- Purpose: hangs a robot's last drive inside the end of its wrist link, by the drive's output bearing.
- Datum: front face of the bearing's fixed outer ring, z = 0, positive toward the tool.
- Bearing: 50 mm across, twelve M3 threads evenly spaced on a 44 mm circle, every second one taken from behind by the drive's own bolts; a step 48.39 mm across and 1.5 mm deep at its front edge is there for centring.
- Wrist link: 50.2 mm bore, 54 mm outside, ends at z = 5. Its mouth has six notches 3.5 mm deep, one 6 mm wide and five 5.5 mm, and five radial holes for M2 × 6 screws at z = 1.7. A 5 mm spring band covers those. The notches are 60° apart, with a hole midway between each two, except next to the wide notch on its clockwise side, seen from the tool.
- Tool flange: a 33 mm hub turns through the middle, and its 52 mm head starts at z = 5.5.
- Torque: 10 N m lasting, 19 N m peak. The 5 kg load adds about 2 N m of tilt at the link's end.
- 1,000 a year, fitted by hand.

Everything here is concentric, so I turn the ring from 6061-T6, then mill the lugs and drill it. Stress is low and the part is small, so a stronger alloy brings nothing.

A rim reaches 1.2 mm back over the bearing's step with 0.01 mm of play and centres the drive. The outside fits the link's bore with 0.02 mm. Six countersunk M3 screws hold the ring to the bearing; their heads lie 0.1 mm under the face, clear of the turning flange.

Six lugs stop the drive in the link's notches. One is a close key, so the drive goes in only one way. The five M2 screws clamp with about 875 N each, which gives 5 × 875 × 0.15 × 0.025 m = 16 N m of friction. That covers the lasting torque, and the key takes the rest of the peak.

The radial threads sit midway between the M3 screws, since both need the same 5 mm of thickness.

The part in CadQuery (millimetres):

```python
"""Nose ring. Its rim centres it on the output bearing of J6, the last drive, whose lugs and radial screws it carries.
The bearing's front face, the brief's z = 0, lies at z = 21.5 here."""

import math
import cadquery as cq

TOOL_LINK_R = 27  # not 25, which leaves no wall round the gear ring
BAND_WIDTH = 5
BAND_THICK = 0.5
BAND_LIP = 0.8  # keeps it on the link's end
RADIAL_SCREW_SETBACK, HEAD_SUNK = BAND_LIP + BAND_WIDTH / 2, 0.1  # from the link's end, and under the seam ring
RIM_EDGE = 0.2  # the break on both sides of a seam, which leaves the lip 0.6 of land
PITCH = {2: 0.4, 2.5: 0.45, 3: 0.5, 4: 0.7, 5: 0.8}
CLEARANCE = {2: 2.4, 2.5: 2.9, 3: 3.4, 4: 4.5, 5: 5.5, 6: 6.6}  # ISO 273, medium
TORX_HEAD, HEAD_PLAY = {2: (3.8, 0.3), 2.5: (4.7, 0.4), 3: (5.5, 0.4)}, 0.2  # ISO 14581: head and its rim; its play in the countersink
SEAT_PLAY = 0.02
EDGE = 0.3  # lead-in chamfer, and edge break
LUG_WIDTHS = (6, *[5] * 5)
LUG_HIGH = 3.5
LUG_RELIEF = 3, 0.2  # the round cut beside each lug, and its run past it
NOSE_WIDTH = 5
NOSE_D = 50.2
NOSE_BORE = 34
NOSE_PILOT = (48.4, 1.2)

BOLT_CIRCLE, BOLTS = 44, 6
CUP_LENGTH, BEARING_WIDTH = 12.5, 9
RADIAL_SCREW = (2, 6)  # thread, length
Z_BEARING_FRONT = CUP_LENGTH + BEARING_WIDTH
Z_NOSE = Z_BEARING_FRONT + NOSE_WIDTH  # J6 lies wholly inside the wrist link, which ends here
NOSE_TURN = 180 / BOLTS  # the radial screws of J6 lie between those of its nose ring
SEAT_D = NOSE_D - SEAT_PLAY


def turned(*corners):
    """A turned piece from its corners (diameter, z); a third number chamfers that corner."""
    points = [cq.Vector(c[0] / 2, c[1]) for c in corners]
    outline = []
    for k, (corner, point) in enumerate(zip(corners, points)):
        neighbours = points[k - 1], points[(k + 1) % len(points)]
        outline += [point + (n - point).normalized() * corner[2] for n in neighbours] if len(corner) > 2 else [point]
    return cq.Workplane("XZ").polyline([(p.x, p.y) for p in outline]).close().revolve(360, (0, 0, 0), (0, 1, 0))


def lugs():
    """The angle and width of each lug, between the radial screws; the key lets a drive in one way only."""
    return [(180 / BOLTS + 360 * k / len(LUG_WIDTHS), width) for k, width in enumerate(LUG_WIDTHS)]


def lug_collar(z=0):
    """The corners of the turned collar that the lugs are milled from; they carry on the seam ring's groove and lip."""
    groove = 2 * (TOOL_LINK_R - BAND_THICK)
    return ((SEAT_D, z - LUG_HIGH), (groove, z - LUG_HIGH, EDGE), (groove, z - BAND_LIP), (2 * TOOL_LINK_R, z - BAND_LIP),
            (2 * TOOL_LINK_R, z, RIM_EDGE))


def lug_relief_places():
    """Two beside each lug, on the seat's own circle."""
    places = []
    for angle, width in lugs():
        for side in (-1, 1):
            aside = side * (width - SEAT_PLAY + LUG_RELIEF[0]) / 2
            a = math.radians(angle) + math.asin(aside / (SEAT_D / 2))
            places.append((SEAT_D / 2 * math.cos(a), SEAT_D / 2 * math.sin(a)))
    return places


def between_lugs():
    """What the mill takes of the collar, down from z = 0."""
    depth = LUG_HIGH + LUG_RELIEF[1]
    gaps = cq.Workplane("XY").circle(TOOL_LINK_R + 1).circle(SEAT_D / 2).extrude(-depth)
    for angle, width in lugs():
        lug = (
            cq.Workplane("XY", origin=(NOSE_D / 2 - 1, 0, -depth))
            .box(TOOL_LINK_R - NOSE_D / 2 + 3, width - SEAT_PLAY, depth, centered=(False, True, False))
        )
        gaps = gaps.cut(lug.rotate((0, 0, 0), (0, 0, 1), angle))
    reliefs = cq.Workplane("XY").pushPoints(lug_relief_places()).circle(LUG_RELIEF[0] / 2).extrude(-depth)
    return gaps.union(reliefs)


def thread_depth(thread, engaged):
    return engaged + 1.5 * PITCH[thread] + 0.05


def drill_depth(thread, engaged):
    return thread_depth(thread, engaged) + 2 * PITCH[thread]


def tapped_hole(thread, engaged):
    """A blind tapped hole down from z = 0, for a screw that goes in so far."""
    core, tapped, drilled = thread - PITCH[thread], thread_depth(thread, engaged), drill_depth(thread, engaged)
    return turned((0, 0), (thread, 0), (thread, -tapped), (core, -tapped), (core, -drilled), (0, -drilled - 0.18 * core))


def torx_hole(thread, depth):
    """For a screw whose top lies at z = 0."""
    (head, rim), hole = TORX_HEAD[thread], CLEARANCE[thread]
    return turned((0, 0.2), (head + HEAD_PLAY, 0.2), (head + HEAD_PLAY, HEAD_PLAY / 2 - rim), (hole, (hole - head) / 2 - rim),
                  (hole, -depth), (0, -depth))


def radial_engaged():
    return RADIAL_SCREW[1] - (TOOL_LINK_R - BAND_THICK - HEAD_SUNK - NOSE_D / 2)


back, rim = Z_BEARING_FRONT, Z_BEARING_FRONT - NOSE_PILOT[1]
ring = turned((NOSE_BORE, back, 0.8), (NOSE_PILOT[0], back), (NOSE_PILOT[0], rim, 0.2), (SEAT_D, rim, EDGE),
              *lug_collar(Z_NOSE), (NOSE_BORE, Z_NOSE, EDGE))
ring = ring.cut(between_lugs().rotate((0, 0, 0), (0, 0, 1), NOSE_TURN).translate((0, 0, Z_NOSE)))

nose_screw = torx_hole(3, NOSE_WIDTH).translate((BOLT_CIRCLE / 2, 0, Z_NOSE - HEAD_SUNK))
for k in range(BOLTS):
    ring = ring.cut(nose_screw.rotate((0, 0, 0), (0, 0, 1), 360 * k / BOLTS))

# the radial screws under the seam ring; the first place on the circle stays empty
radial_screw = (
    tapped_hole(RADIAL_SCREW[0], radial_engaged())
    .rotate((0, 0, 0), (0, 1, 0), 90)
    .translate((NOSE_D / 2, 0, Z_NOSE - RADIAL_SCREW_SETBACK))
)
for k in range(1, BOLTS):
    ring = ring.cut(radial_screw.rotate((0, 0, 0), (0, 0, 1), NOSE_TURN + 360 * k / BOLTS))

result = ring
```
